Two of these set the speed of each air cylinder, 12,000 a year in all. The needle throttles air inside a hollow brass stud. Datum: the edge of the stud's valve seat, outward positive.

- Seat bore 1.8 mm below the datum; a 2.65 mm bore above it up to +2.4 mm. Air turns off sideways at +1.3 mm.
- Then an M3 x 0.35 thread up to +9.5 mm.
- Then a 4.0 mm bore from +9.8 to +17.0 mm, whose rim is afterwards rolled in to 3.4 mm at +17.8 mm to keep the needle in.
- An O-ring 2.4 x 1.0 must seal in the 4.0 mm bore at every setting.
- From shut to fully open: about ten turns, with a fine change at the start.
- Set with a small screwdriver from outside.
- Air at 10 bar, 15 bar at proof, pushes outward with up to 19 N.

The flow must rise gently, so the tip is a slim cone: it grows from 0.9 mm to 2.1 mm over 4 mm and closes the 1.8 mm seat at the datum. The first turn lifts it 0.35 mm and opens about 0.29 mm², some 11 % of the seat's area.

Ten turns are 3.5 mm. The 3.9 mm head ends at +13.6 mm, so it meets the rolled rim just after that. At full opening about 3 mm of thread still hold the 19 N.

The head starts at +10.4 mm, 0.6 mm above the step in the stud, so the cone always seats first. Its 2.4 mm groove leaves 0.8 mm for the 1.0 mm cord, a squeeze of 20 %, and stays within the straight bore over the whole travel.

Brass C360 is turned from bar, tip first, and a saw cuts the slot, 0.6 mm wide and 0.7 mm deep.

The part in OpenSCAD (millimetres):

```openscad
// Needle.

$fn = 96;

eps = 0.01;

LEAD_IN = 0.3;
SEAT_D = 1.8;
NEEDLE_THREAD = 3.0;
SLEEVE_BORE = 4.0;
NEEDLE_TIP_D = 0.9;
NEEDLE_TIP_Z = -3.0;
NEEDLE_STEM_D = 2.1;
NEEDLE_CONE_TOP = -NEEDLE_TIP_Z * (NEEDLE_STEM_D - SEAT_D) / (SEAT_D - NEEDLE_TIP_D);
NEEDLE_THREAD_Z = 3.0;
NEEDLE_RELIEF_Z = 9.0;
NEEDLE_RELIEF_D = 2.4;
NEEDLE_HEAD_D = SLEEVE_BORE - 0.1;
NEEDLE_HEAD_Z = 10.4;
NEEDLE_TOP = 13.6;
NEEDLE_GROOVE_D = 2.4;
NEEDLE_GROOVE_Z = 10.9;
NEEDLE_GROOVE_WIDTH = 1.4;
NEEDLE_SLOT = 0.6;
NEEDLE_SLOT_DEPTH = 0.7;

// Half section of a round piece from [diameter, z] corners.
module half_section(points) {
    polygon([for (p = points) [p[0] / 2, p[1]]]);
}

groove_top = NEEDLE_GROOVE_Z + NEEDLE_GROOVE_WIDTH;

outline = [
    [0, NEEDLE_TIP_Z],
    [NEEDLE_TIP_D, NEEDLE_TIP_Z],
    [NEEDLE_STEM_D, NEEDLE_CONE_TOP],
    [NEEDLE_STEM_D, NEEDLE_THREAD_Z],
    [NEEDLE_THREAD - 2 * LEAD_IN, NEEDLE_THREAD_Z],
    [NEEDLE_THREAD, NEEDLE_THREAD_Z + LEAD_IN],
    [NEEDLE_THREAD, NEEDLE_RELIEF_Z],
    [NEEDLE_RELIEF_D, NEEDLE_RELIEF_Z],
    [NEEDLE_RELIEF_D, NEEDLE_HEAD_Z],
    [NEEDLE_HEAD_D, NEEDLE_HEAD_Z],
    [NEEDLE_HEAD_D, NEEDLE_GROOVE_Z],
    [NEEDLE_GROOVE_D, NEEDLE_GROOVE_Z],
    [NEEDLE_GROOVE_D, groove_top],
    [NEEDLE_HEAD_D, groove_top],
    [NEEDLE_HEAD_D, NEEDLE_TOP],
    [0, NEEDLE_TOP],
];

module needle() {
    difference() {
        rotate_extrude() half_section(outline);
        translate([-NEEDLE_HEAD_D, -NEEDLE_SLOT / 2, NEEDLE_TOP - NEEDLE_SLOT_DEPTH])
            cube([2 * NEEDLE_HEAD_D, NEEDLE_SLOT, NEEDLE_SLOT_DEPTH + eps]);
    }
}

needle();
```
